An inspection camera's head tilts between two arms of a fork. This pivot pin carries one side of the head and takes the tilt drive's torque. Distances are from the head's middle plane.

- Head: stainless, with a blind hole of 8 mm from 18 mm inward to 11.5 mm. The pin must turn with it.
- Bronze bush in the fork: running bore about 8.02 mm, from 18.1 to 24.3 mm. An O-ring of 6 x 1 inside it keeps the water from the gear.
- Brass gear: 6 mm bore, 3 mm wide, to sit at 24.6 to 27.6 mm, clear of the fork's wall. It turns with the pin.
- Torque: 0.28 N m at peak, against hard stops at both ends of the tilt.
- The pin goes in from outside, through the bush.

Sixty a year.

The torque is tiny, so press fits do the work of keys. At the gear's seat, 0.28 N m is 93 N of friction.

I turn the pin from stainless 303 bar, since the stretch up to the O-ring stands in water. It steps down outward. The inner 6.5 mm is 0.04 mm oversize and fills the head's hole. The next part is 8 mm and runs in the bush, and the last 3 mm is 6.04 mm for the gear. The shoulder between these two sets the gear 0.3 mm off the fork's wall.

The press seat has to pass the bush first and is a little larger than its running bore, so a 0.5 mm lead-in starts it and it is pushed through. The O-ring's groove is 1.5 mm wide with a root of 6.5 mm, centred 21 mm from the middle, inside the bush. A 3 mm bore runs in from the head's end and stops at 24.3 mm. Right through, it would join the bottom of the head's hole to the gear's side of the O-ring, and a score along the press seat would let water round the seal. With its outer end closed, that water has nowhere to go. The bore is there for the air that the pin traps in the blind hole: the hole's 327 mm³ and the bore's own 90 are squeezed into 90, at 4.6 bar, and push the pin back with only 18 N, which the press holds easily.

The model, in OpenSCAD:

```openscad
// Gear trunnion.
// Its bore takes the air from the head's blind hole, and is closed at the gear,
// so that no water gets round the O-ring.

$fn = 96;

PRESS = 0.04;
LEAD_IN = 0.5;
BARREL_W = 36;
TILT_WALL = 24.3;
TRUNNION_RING = 21;

bore = 3;
foot = 11.5;
pin_d = 8;
groove_d = 6.5;
groove_w = 1.5;
gear_d = 6;
gear_z = TILT_WALL + 0.3;
top = TILT_WALL + 3.3;
top_chamfer = 0.3;

// Its z is measured from the middle plane.
module trunnion() {
    press_r = (pin_d + PRESS) / 2;
    gear_r = (gear_d + PRESS) / 2;

    rotate_extrude()
        polygon([
            [bore / 2, foot],
            [press_r - LEAD_IN, foot],
            [press_r, foot + LEAD_IN],
            [press_r, BARREL_W / 2],
            [pin_d / 2, BARREL_W / 2],
            // groove
            [pin_d / 2, TRUNNION_RING - groove_w / 2],
            [groove_d / 2, TRUNNION_RING - groove_w / 2],
            [groove_d / 2, TRUNNION_RING + groove_w / 2],
            [pin_d / 2, TRUNNION_RING + groove_w / 2],
            // end
            [pin_d / 2, gear_z],
            [gear_r, gear_z],
            [gear_r, top - top_chamfer],
            [gear_r - top_chamfer, top],
            [0, top],
            [0, TILT_WALL],
            [bore / 2, TILT_WALL]
        ]);
}

trunnion();
```
